Wires run through a robot joint whose hollow input shaft spins at up to 3,300 rpm, and this part keeps them from touching it. Heights are from the floor of the joint's fixed seat. A socket in that floor is 32 mm wide and 3 mm deep. The reducer's fixed cover closes over the floor at a height of 1.5 mm, with a hole of 42.8 mm. From 2.5 to 62.5 mm the spinning bore is 29 mm wide, and a spinning pulley rim ends at 69.7. The bundle is about 6 mm thick and twists as the joint turns; its plugs need as wide a passage as possible. There is no access for screws. Two joints use it, which makes 3,000 a year.

Wires will rub on this tube for years, so it is acetal, which is slippery and wears little. At 3,000 a year it is injection moulded.

The tube is 28 mm across at its foot, which leaves 0.5 mm to the spinning bore all round. It tapers by 0.55° towards the free end for release from the mould, and that also widens the gap where the tip could sway. With a 1.3 mm wall, the passage is 25.4 mm at the foot and 24 mm at the tip.

A 31.85 mm head drops into the socket and centres the tube. Above it, a flange 48 mm across and 1.3 mm thick lies in the 1.5 mm gap. It reaches 2.6 mm under the reducer's cover, which traps it without screws.

The tip ends at 71 mm, just past the pulley's rim, so the wires never meet a spinning edge. Both mouths are chamfered by 0.5 mm.

The part in FreeCAD (millimetres):

```python
"""Cable sleeve 25. z points to the free end; the floor of the joint's seat, from which heights are given, lies at z = -42.5."""

import math
import FreeCAD as App
import Part
from FreeCAD import Vector

LEAD_IN = 0.5
# Reducer, size 25
SEAT, PILOT_H, SHAFT, BORE = 36, 5, 42, 29
SLEEVE_GAP, SLEEVE_WALL, SLEEVE_HEAD_L, SLEEVE_PLAY, SLEEVE_DRAFT = 0.5, 1.3, 3, 0.15, 0.55
SLEEVE_FLANGE_T, SLEEVE_FLANGE_ROOM, SLEEVE_FLANGE_LAP = 1.3, 1.5, 3
# Belt, 5M
BELT_WIDTH, BELT_LEVEL = 9, 22


def turned(profile):
    """A profile of radii and heights, revolved about the z axis."""
    points = [Vector(r, 0, z) for r, z in profile]
    outline = Part.makePolygon(points + points[:1])
    return Part.Face(outline).revolve(Vector(0, 0, 0), Vector(0, 0, 1), 360)


def sleeve_profile():
    """Outside and bore of a cable sleeve, from its free end. The reducer's fixed cover shuts its flange in, and both mouths are eased for the wires."""
    outer, floor, top = BORE / 2 - SLEEVE_GAP, -SEAT - PILOT_H - SLEEVE_FLANGE_ROOM, BELT_LEVEL + BELT_WIDTH / 2 + 2
    head, inner, flange, foot = (BORE + 3 - SLEEVE_PLAY) / 2, outer - SLEEVE_WALL, SHAFT / 2 + SLEEVE_FLANGE_LAP, floor - SLEEVE_HEAD_L
    taper = (top - floor) * math.tan(math.radians(SLEEVE_DRAFT))
    return ([(outer - taper, top), (outer, floor + SLEEVE_FLANGE_T), (flange, floor + SLEEVE_FLANGE_T), (flange, floor), (head, floor), (head, foot + LEAD_IN), (head - LEAD_IN, foot)],
            [(inner - taper + LEAD_IN, top), (inner - taper, top - LEAD_IN), (inner, foot + LEAD_IN), (inner + LEAD_IN, foot)])


outside, inside = sleeve_profile()
tube = turned(outside + inside[::-1])

result = tube
Part.show(result)
```
